A thruster's propeller sits on a short shaft of its own, so that a bent one can be changed without opening the motor. Counted forward from the adapter's rear face, the adapter has an M4 thread from 5.5 to 18 mm and a plain 4.03 mm bore from there to 28.2 mm, with two M3 locking screws that press in at 20.7 mm. The propeller's 4 mm bore runs from 25.3 to 41.8 mm, and an M4 lock nut, 5.8 mm high, clamps it. Drive goes through dogs on the adapter, so the shaft sees only 23.5 N of pull when running astern, plus the nut's clamping. It is always wet, often with salt water. Quantity: 1,500 a year.

With the torque taken elsewhere, this is a centring stud. The thrust puts only 23.5 / 8.8 = 2.7 MPa into the M4 thread, so wear, rust and straightness matter more than strength: 316 bar, sawn, threaded, ground between the threads and passivated.

It is 41 mm long, with 9.5 mm of M4 at each end. Both ends are alike, so it cannot go in the wrong way round. The rear thread screws in until its end reaches the end of the adapter's thread at 18 mm, which sets how far the shaft stands out. The front thread starts 1.8 mm inside the hub, so the nut can always clamp, and the tip stands 1.9 mm beyond the nut, so the locking insert is fully engaged.

Between the threads it is 3.96 mm, which centres the propeller with 0.04 mm of play and gives the locking screws a smooth seat. The thread ends have 0.5 mm chamfers.

CAD program (CadQuery, mm):

```python
"""Stub shaft, along z from its rear end at z = 0, which sits 8.5 mm forward of the adapter's rear face.

STUB_AT and TIP_AT are its two ends, counted from the motor's rear face, 38 mm behind the adapter's.
"""

import cadquery as cq

M4 = 4
TIP_AT = 87.5
STUB_AT, STUB_D, STUB_THREAD_L = 46.5, M4 - 0.04, 9.5
STUB_L, THREAD_CHAMFER = TIP_AT - STUB_AT, 0.5

result = (
    cq.Workplane("XY")
    .circle(M4 / 2).extrude(STUB_THREAD_L)
    .faces(">Z").workplane().circle(STUB_D / 2).extrude(STUB_L - 2 * STUB_THREAD_L)
    .faces(">Z").workplane().circle(M4 / 2).extrude(STUB_THREAD_L)
    .faces("<Z or >Z").edges().chamfer(THREAD_CHAMFER)
)
```
